Everything in a stacker's drive module is mounted on this piece, 200 a year. From the steering axis: the traction motor sits on top and the slewing ring below, each with a 110 mm spigot 6 mm long; the motor takes four M8 screws on a 145 mm circle, the ring eight M10 on 176. Two units with 52 mm spigots stand at x = ±106.27, y = -95.69, each with four M5 screws on a 62 mm circle; their pinions mesh with the ring at 143 mm centres. The module is lifted against two bars whose inner edges are at x = ±146, with M12 screws from above at x = ±167.5, y = -96, -35, 70 and 118, and 8 mm dowels at x = 167.5, y = -122 and 94. The bay is 372 mm wide. The wheel pushes up with at most 9.2 kN.

What matters most is where the pinions stand relative to the ring. Motor and ring therefore share one through bore of 110.05 mm, and the two 52.05 mm seats are milled in the same set-up. The rest is laser-cut, drilled and tapped S355 plate, zinc-plated. It starts as 20 mm plate and is milled on both faces to 15 mm, flat within 0.1 mm: screwed to a bowed, as-rolled face, the slewing ring would be bent and its balls would bind.

At 15 mm thick, the plate takes both 6 mm spigots with 3 mm between them. Each side carries 4.6 kN on an 80 mm arm from the ring's screws to the M12 screws. Over 272 mm of width less one 52 mm seat, that gives about 45 MPa.

The outline is 370 × 272 mm, which leaves 1 mm at each side of the bay. The M12 holes are tapped in the plate, because nobody can hold nuts under it. Both dowels sit on one side, so the welded bay's width does not affect the fit.

CAD program (OpenSCAD, mm):

```openscad
// Drive plate.

$fn = 180;

SIDES = [-1, 1];

DRIVE_T = 15;
DRIVE_L = 370;
DRIVE_W = 272;
DRIVE_BOLT_X = 167.5;
DRIVE_BOLT_Y = [-96, -35, 70, 118];
DOWEL_Y = [-122, 94];
DOWEL_D = 8;
MODULE = 2;
RING_TEETH = 123;
PINION_TEETH = 20;
PINION_ANGLE = 42;
GEAR_CENTRES = MODULE * (RING_TEETH + PINION_TEETH) / 2;
PINION_X = GEAR_CENTRES * cos(PINION_ANGLE);
PINION_Y = -GEAR_CENTRES * sin(PINION_ANGLE);
MOTOR_SPIGOT = 110;
REDUCER_SPIGOT = 52;
PILOT_PLAY = 0.05;

function circle_of(pcd, count, first = 0) =
    [for (k = [0 : count - 1]) pcd / 2 * [cos(first + 360 / count * k), sin(first + 360 / count * k)]];

module discs(d, points) {
    for (p = points) translate(p) circle(d = d);
}

module oblong(l, w, r) {
    offset(r = r) offset(delta = -r) square([l, w], center = true);
}

MOTOR_BOLTS = circle_of(145, 4, 45);
INNER_RING_BOLTS = circle_of(176, 8, 22.5);
REDUCER_BOLTS = circle_of(62, 4, 45);
PINIONS = [for (s = [1, -1]) [s * PINION_X, PINION_Y]];  // the steering motor's, and the monitoring encoder's

module drive_plate_holes() {
    discs(12, [for (s = SIDES, y = DRIVE_BOLT_Y) [s * DRIVE_BOLT_X, y]]);  // M12
    discs(DOWEL_D - 0.02, [for (y = DOWEL_Y) [DRIVE_BOLT_X, y]]);  // reamed
    discs(8, MOTOR_BOLTS);  // M8
    discs(11, INNER_RING_BOLTS);
    discs(5.5, [for (p = PINIONS, b = REDUCER_BOLTS) p + b]);
}

module drive_plate_seats() {
    circle(d = MOTOR_SPIGOT + PILOT_PLAY);
    discs(REDUCER_SPIGOT + PILOT_PLAY, PINIONS);
}

linear_extrude(height = DRIVE_T, center = true)
    difference() {
        oblong(DRIVE_L, DRIVE_W, 10);
        drive_plate_seats();
        drive_plate_holes();
    }
```
